Where the leads enter a robot's outer arm, a small panel holds their fittings. Datum: the conduit's axis; x toward the tool.

- Conduit fitting at (0, 0): M25 thread, 36 mm body above, 32 mm hexagon nut below. It bends and tugs as the arm swings.
- Two air fittings M12 at (42, ±16), with 14 mm hexagons.
- Push button with an M7 bush at (-25, 0).
- Earth terminal, M4, at (26, 0).
- Brackets below, with M3 threads at (-24.5, ±12) and (24, ±19).
- The cover round it is 3 mm thick and rests on the same brackets; the two tops must be flush. The cover has to lift off past the panel.
- Indoors, in the cover's colour. 300 a year.

To lie flush on the same brackets as the cover, the panel must be 3 mm thick. In steel that is also stiff enough to take the conduit's tugging over a short span. S235 sheet is laser-cut, and needs no bend.

The outline is a rounded shape 89 mm long, 46 mm wide at the rear and 52 at the front. It keeps about 2 mm of metal outside the air fittings' hexagons and stays small, so that the cover's opening can be small too.

The holes for the M25 and M12 threads are 0.4 mm over size, and the button's 0.2. The four M3 screws are countersunk 1.7 mm deep, so no screw head stands up to catch the cover as it lifts. They lie outside the conduit fitting's body. The 4 mm hole takes a press-in earth stud, and the paint is left off there and in the countersinks for contact.

The model, in build123d:

```python
"""Deck panel."""

import math
from build123d import *

CLEAR = {3: 3.4, 4: 4.5, 5: 5.5, 6: 6.6, 8: 9}
COUNTERSINK = {3: 6.8, 5: 11.3}
LOOSE = 0.2
CUT_PLAY = 0.4
CONDUIT_THREAD = 25
DECK_T = 3
DECK_ENDS = [(-20, 10, 13), (44, 14, 12)]
DECK_FIXINGS, DECK_EARTH = [(x, side * y) for x, y in ((-24.5, 12), (24, 19)) for side in (1, -1)], (26, 0)  # panel to brackets; earth stud
DECK_AIR = [(42, 16), (42, -16)]
RELEASE_AT = (-25, 0)
RELEASE_D = 7
UNION_D = 12


def turned(profile, mode=Mode.ADD):
    """Revolves (radius, z) points about z."""
    with BuildSketch(Plane.XZ) as section:
        Polygon(*profile, align=None)
    revolve(section.sketch, Axis.Z, mode=mode)


def top(z):
    return Plane.XY.offset(z)


def sunk(face, points, profile):
    """Cuts a round hole of (radius, depth) points into the face at each point."""
    with BuildPart(mode=Mode.PRIVATE) as tool:
        turned([(0, -profile[0][1]), *((r, -depth) for r, depth in profile), *([(0, -profile[-1][1])] if profile[-1][0] else [])])
    with Locations(*(face.location * Location(p) for p in points)):
        add(tool.part, mode=Mode.SUBTRACT)


def drilled(face, points, d, depth, above=0):
    sunk(face, points, [(d / 2, -above), (d / 2, depth)])


def countersunk(face, points, size, depth):
    sunk(face, points, [(COUNTERSINK[size] / 2, 0), (CLEAR[size] / 2, (COUNTERSINK[size] - CLEAR[size]) / 2), (CLEAR[size] / 2, depth)])


def band(circles, plane=Plane.XY):
    """The outline of a band round (x, y, radius) circles, taken anticlockwise."""
    ways = [math.atan2(b[1] - a[1], b[0] - a[0]) - math.acos((a[2] - b[2]) / math.dist(a[:2], b[:2])) for a, b in zip(circles, circles[1:] + circles[:1])]
    on = lambda c, way: (c[0] + c[2] * math.cos(way), c[1] + c[2] * math.sin(way))
    with BuildSketch(plane) as outline:
        with BuildLine():
            for k, c in enumerate(circles):
                ThreePointArc(on(c, ways[k - 1]), on(c, ways[k - 1] + (ways[k] - ways[k - 1]) % math.tau / 2), on(c, ways[k]))
                Line(on(c, ways[k]), on(circles[(k + 1) % len(circles)], ways[k]))
        make_face()
    return outline.sketch


def panel_outline(z, grow=0):
    rear, front = DECK_ENDS
    return band([(x, side * y, r + grow) for (x, y, r), side in ((rear, -1), (front, -1), (front, 1), (rear, 1))], top(z))


with BuildPart() as panel:
    extrude(panel_outline(0), DECK_T)
    drilled(top(DECK_T), [(0, 0)], CONDUIT_THREAD + CUT_PLAY, DECK_T)
    drilled(top(DECK_T), DECK_AIR, UNION_D + CUT_PLAY, DECK_T)
    drilled(top(DECK_T), [RELEASE_AT], RELEASE_D + LOOSE, DECK_T)
    drilled(top(DECK_T), [DECK_EARTH], 4, DECK_T)
    countersunk(top(DECK_T), DECK_FIXINGS, 3, DECK_T)

result = panel.part
```
